Above and below a robot's differential bar, a crosspiece spans the 160 mm between the frame's side walls and holds the end of its pivot pin, a 12 mm spigot, at mid-span. The lower crosspiece also carries a solenoid lock: its 10 mm bolt passes through 45 mm from the pin, and its flange has M4 screws 16 mm to either side of the bolt. For each crosspiece, each wall offers a 5.5 mm screw hole and a 6 mm dowel hole, 10 mm apart and level; the screw hole is the forward one for the lower crosspiece and the rear one for the upper. When the lock holds the robot on three wheels, the bolt pushes sideways with 4.9 kN and the pin pushes back on each crosspiece with half of that. Twenty a year are needed, and one part should fit both places.

A straight bar with holes is enough, so it is sawn from 20 x 15 mm flat 6061 to 160 mm, then drilled, reamed and tapped in a jig.

The lock sets the load. From the two forces, the wall nearer the bolt takes (4.9 x 125 - 2.45 x 80)/160 = 2.6 kN. A screw in a clearance hole would slip under that, so each end has one M5 thread and one press seat for a 6 mm dowel, 13 mm deep, side by side.

The lower crosspiece is weakest at the bolt's hole, where 5 mm remains on each side: 2,600 N x 35 mm / 875 mm³ = 104 MPa. The upper one takes the pin's push alone, 1,225 N at each wall, and is the more heavily stressed. At the pin's hole, where 4 mm remains on each side, it sees 1,225 N x 80 mm / 784 mm³ = 125 MPa, against about 275 MPa yield.

The upper crosspiece is the same bar turned over. It doesn't use the lock's holes, but one part then serves both places.

The model, in CadQuery:

```python
"""Pivot bar."""

import math
import cadquery as cq

LEG_PIN = (14.96, 11.97, 7.5, (8, 17.5))
SEAT_TIGHT = 0.02
LOCK_X = 45
LOCK_D = 10
LOCK_PITCH = 32
PIVOT_DOWEL = (6, 16, 12)  # they take the lock's load from the pivot bars to the side plates: diameter, length, depth in the bar
FRAME_X = 80
BAR_W = 20
BAR_H = 15
BAR_SCREW_PITCH = 10
PITCH = {3: 0.5, 4: 0.7, 5: 0.8, 6: 1, 8: 1.25}
TAP_DRILL = {3: 2.5, 4: 3.3, 5: 4.2, 6: 5, 8: 6.8}
LEAD_IN = 0.5


def tan(degrees):
    return math.tan(math.radians(degrees))


def end_room(y, profile):
    """A profile of (depth, radius) revolved about its bore's axis, at both ends of the bar."""
    room = (
        cq.Workplane("XY", origin=(-FRAME_X, y, BAR_H / 2))
        .polyline(profile)
        .close()
        .revolve(360, (0, 0, 0), (1, 0, 0))
    )
    return room.mirror("YZ", union=True)


def tapped(size, depth):
    """The profile of a blind tapped hole: thread, three pitches of core hole, drill point."""
    core, floor = TAP_DRILL[size] / 2, depth + 3 * PITCH[size]
    return [(0, 0), (0, size / 2), (depth, size / 2), (depth, core), (floor, core), (floor + core * tan(20), 0)]


BAR_TAP = (5, 14)
PIVOT_DOWEL_SEAT = (PIVOT_DOWEL[0] - SEAT_TIGHT, PIVOT_DOWEL[2] + 1)

# The leg pin and lock seats have a lead-in on top
blank = (
    cq.Workplane("XY")
    .box(2 * FRAME_X, BAR_W, BAR_H, centered=(True, True, False))
    .faces(">Z")
    .workplane()
    .hole(round(LEG_PIN[1]))
    .pushPoints([(LOCK_X, 0)])
    .hole(LOCK_D)
    .faces(">Z")
    .edges("%CIRCLE")
    .chamfer(LEAD_IN)
    .faces(">Z")
    .workplane()
    .pushPoints([(LOCK_X + side * LOCK_PITCH / 2, 0) for side in (-1, 1)])
    .hole(4)
)

r, depth = PIVOT_DOWEL_SEAT[0] / 2, PIVOT_DOWEL_SEAT[1]
seat = [(0, 0), (0, r + LEAD_IN), (LEAD_IN, r), (depth, r), (depth + r * tan(20), 0)]
screws = end_room(-BAR_SCREW_PITCH / 2, tapped(*BAR_TAP))
dowels = end_room(BAR_SCREW_PITCH / 2, seat)

result = blank.cut(screws).cut(dowels)
```
